Four legs of a travelling gantry each stand on a wheeled end carriage, and must come off it again on site. Please design the plate under the leg; 48 a year.

Measure across from the rail's centre line and along from the carriage's middle. The leg is a welded box: side walls with outer faces at −90 and +100 across, running from 1300 to 1745 along. Below lies the carriage's 15 mm top plate, on webs whose outer faces are at ±120. The top plate can be shaped to suit yours.

Keep clear of the wheel flange, which rises to this level from 1770 along, and of a gear guard beyond 138 across from 1715 onward.

The leg presses down with 120 kN. Braking loads above add up to 10 kNm, tipping it across the rail.

The joint has to be bolted, with heads clear of the leg and nuts clear of the carriage webs. Six M24 bolts at ±162 across do both: a nut's corner stays 21 mm from the web. They sit at 1360, 1480 and 1600 along, in 26 mm holes.

The tipping moment pulls 10 kNm / 0.324 m = 31 kN on one row, about 10 kN a bolt. The farther wall is 72 mm away, so the plate bends with 0.74 kNm per bolt. At 20 mm thick and 120 mm of width per bolt that is 93 MPa, comfortable for S355.

The plate is laser-cut, 400 wide at the bolts. It narrows to 270 by 1700, which passes the gear guard with 3 mm to spare, and stops at 1760, short of the wheel flange.

CAD program (FreeCAD, mm):

```python
"""Foot plate."""

import FreeCAD as App
import Part
from FreeCAD import Vector

Z = Vector(0, 0, 1)
BOTH = (-1, 1)
CLEAR = {4: 4.5, 5: 5.5, 6: 7, 8: 9, 10: 11, 12: 13.5, 14: 15.5, 16: 17.5, 20: 22, 24: 26}
FOOT_T = 20
FOOT_HALF = [(135, 1250), (200, 1315), (200, 1640), (135, 1700), (135, 1760)]
FOOT_BOLTS = [(s * 162, y) for s in BOTH for y in (1360, 1480, 1600)]


def plate(t, outline, at=0):
    """An outline, t thick about z = at."""
    points = [Vector(x, y, at - t / 2) for x, y in outline]
    return Part.Face(Part.makePolygon(points + points[:1])).extrude(Z * t)


def holes(part, d, spots):
    box = part.BoundBox
    return part.cut([
        Part.makeCylinder(d / 2, box.ZLength + 2, Vector(x, y, box.ZMin - 1))
        for x, y in spots
    ])


foot = plate(FOOT_T, FOOT_HALF + [(-x, y) for x, y in FOOT_HALF[::-1]])
foot = holes(foot, CLEAR[24], FOOT_BOLTS)

result = foot
Part.show(result)
```
